- Carries a fan impeller at one end and a belt pulley at the other, at 2,400 rpm.
- Positions along the axis, from the pulley's outer face, in mm.
- Pulley: 0 to 89, bore 25, key 8 x 7. Impeller hub: 348 to 388, same bore and key.
- Two bearing units, bore 30: balls at 131.5 and 296.5; inner rings from 109 to 147 and from 281 to 319.
- An M10 x 25 bolt with an 8 mm washer draws up each hub from outside.
- Belt loads: 380 N at 18, 190 N at 47, 800 N at 71; take them as acting together.
- Torque: up to 32 N m.
- Dust and spray mist. 200 a year.

The belts hang outside the first bearing, and that sets the size. There the moment is 380 x 0.1135 + 190 x 0.0845 + 800 x 0.0605 = 108 N m. On 30 mm this is 41 MPa. At the step down to 25 mm it is about 32 MPa, and 32 N m adds 10 MPa of torsion. C45 leaves room for the notch at the step and for the key seats.

The shaft is 30 mm between the hubs and 25 mm at both ends, so the bearings slide on over either end and each hub stops against a shoulder. It is 386 mm long and ends 1 mm inside each hub's face, so the washers clamp the hubs, not the shaft.

It is turned against the tailstock to 29.98 and 24.98 mm. Key seats, 50 and 32 mm long and 4 mm deep, are milled, and both ends are tapped M10. Zinc plating is masked off the fits.

CAD program (CadQuery, mm):

```python
"""Fan shaft. z = 0 is its end in the pulley, 1 mm inside the pulley's outer face.

PULLEY_X (the pulley's two faces) and IMPELLER_X (the middle of the impeller's hub) are places along the whole machine.
"""

import cadquery as cq

SHAFT_FIT = 29.98
KEY_W = 8
KEY_DEEP = 4
KEY_L = 50
TAP_DEEP = 28
PULLEY_X = (1482, 1571)
FAN_END_D, FAN_END_FIT, IMPELLER_X, IMPELLER_KEY_L = 25, 24.98, 1850, 32
DISC_T = 20
FAN_SHAFT_X = (PULLEY_X[0] + 1, IMPELLER_X + DISC_T - 1)
FAN_SHOULDERS = (PULLEY_X[1] - FAN_SHAFT_X[0], IMPELLER_X - DISC_T - FAN_SHAFT_X[0])
FAN_KEYS = ((FAN_SHOULDERS[0] / 2, KEY_L), (IMPELLER_X - FAN_SHAFT_X[0], IMPELLER_KEY_L))


def turned(points):
    """A solid of revolution about z, from the corners (diameter, z) of its section."""
    return (
        cq.Workplane("XZ")
        .polyline([(d / 2, z) for d, z in points])
        .close()
        .revolve(360, (0, 0, 0), (0, 1, 0))
    )


def key_seat(d, at, length, w=KEY_W, deep=KEY_DEEP):
    """The round-ended seat of a key in a shaft along z, on its +x side (DIN 6885 A)."""
    plane = cq.Plane(origin=(d / 2 - deep, 0, at), xDir=(0, 0, 1), normal=(1, 0, 0))
    return cq.Workplane(plane).slot2D(length, w).extrude(2 * deep)


def make_fan_shaft():
    length, (front, rear) = FAN_SHAFT_X[1] - FAN_SHAFT_X[0], FAN_SHOULDERS
    shaft = turned([(0, 0), (FAN_END_FIT - 2, 0), (FAN_END_FIT, 1), (FAN_END_FIT, front), (SHAFT_FIT - 1, front), (SHAFT_FIT, front + 0.5),
                    (SHAFT_FIT, rear - 0.5), (SHAFT_FIT - 1, rear), (FAN_END_FIT, rear), (FAN_END_FIT, length - 1), (FAN_END_FIT - 2, length), (0, length)])
    for at, key in FAN_KEYS:
        shaft = shaft.cut(key_seat(FAN_END_D, at, key))
    shaft = shaft.faces("<Z").workplane(origin=(0, 0, 0)).hole(10, TAP_DEEP)  # M10
    return shaft.faces(">Z").workplane(origin=(0, 0, length)).hole(10, TAP_DEEP)


result = make_fan_shaft()
```
